A flat box on a robot's forearm stores slack hose. Lines enter through its front, make a U-turn inside and leave through the front again in one hose. Design that front wall.

Datum: the middle of its lower edge.
- Box behind it: 260 mm wide, a 5 mm floor, 2 mm side walls, and a loose lid whose top is at 112. The box is of weldable aluminium.
- Two plastic hose holders, one for each way: M80 thread 16 mm long, a ring nut 10 mm thick and 96 mm across inside, a 100 mm square collar outside.
- The bundle's middle must turn with a radius of at least 70 mm.
- A return spring pushes on one holder with up to 200 N.
- Rain, slurry and sun. 300 a year.

Turn radius and width leave little choice for the two openings. They must be at least 140 mm apart, and a 100 mm collar has to stay within the 260 mm width, which allows 160 mm at most. I put them 152 mm apart, at half height: a 76 mm turn, with 4 mm from each collar to the side edge.

The plate is 260 × 112 mm, so it covers the ends of floor, walls and lid. Each opening is 81 mm. At 80 mm the M80 thread would have no play, and paint on the edge would narrow the opening further, so the holder wouldn't go in. The 96 mm nut and the collar still cover 81 mm.

Thickness follows from the holder. A 16 mm thread less a 10 mm nut leaves 6 mm, so 5 mm of sheet lets the nut engage fully. It is also stiffer than the 2 mm walls, where the spring's 200 N comes in.

5052-H32 welds well to the rest of the box. The piece is laser-cut flat, deburred, welded on and painted with the box.

The model, in CadQuery:

```python
"""Retractor front."""

import cadquery as cq

RETRACTOR_R = 130
RETRACTOR_HIGH = 110
SHEET = 2
RETRACTOR_FRONT = 5
HOSE_WAYS = [(-76, 56), (76, 56)]
HOSE_WAY_D = 81  # lets the holders' M80 thread through, with paint on the edge

result = (
    cq.Workplane("XY")
    .box(2 * RETRACTOR_R, RETRACTOR_HIGH + SHEET, RETRACTOR_FRONT, centered=(True, False, False))
    .pushPoints(HOSE_WAYS)
    .circle(HOSE_WAY_D / 2)
    .cutThruAll()
)
```
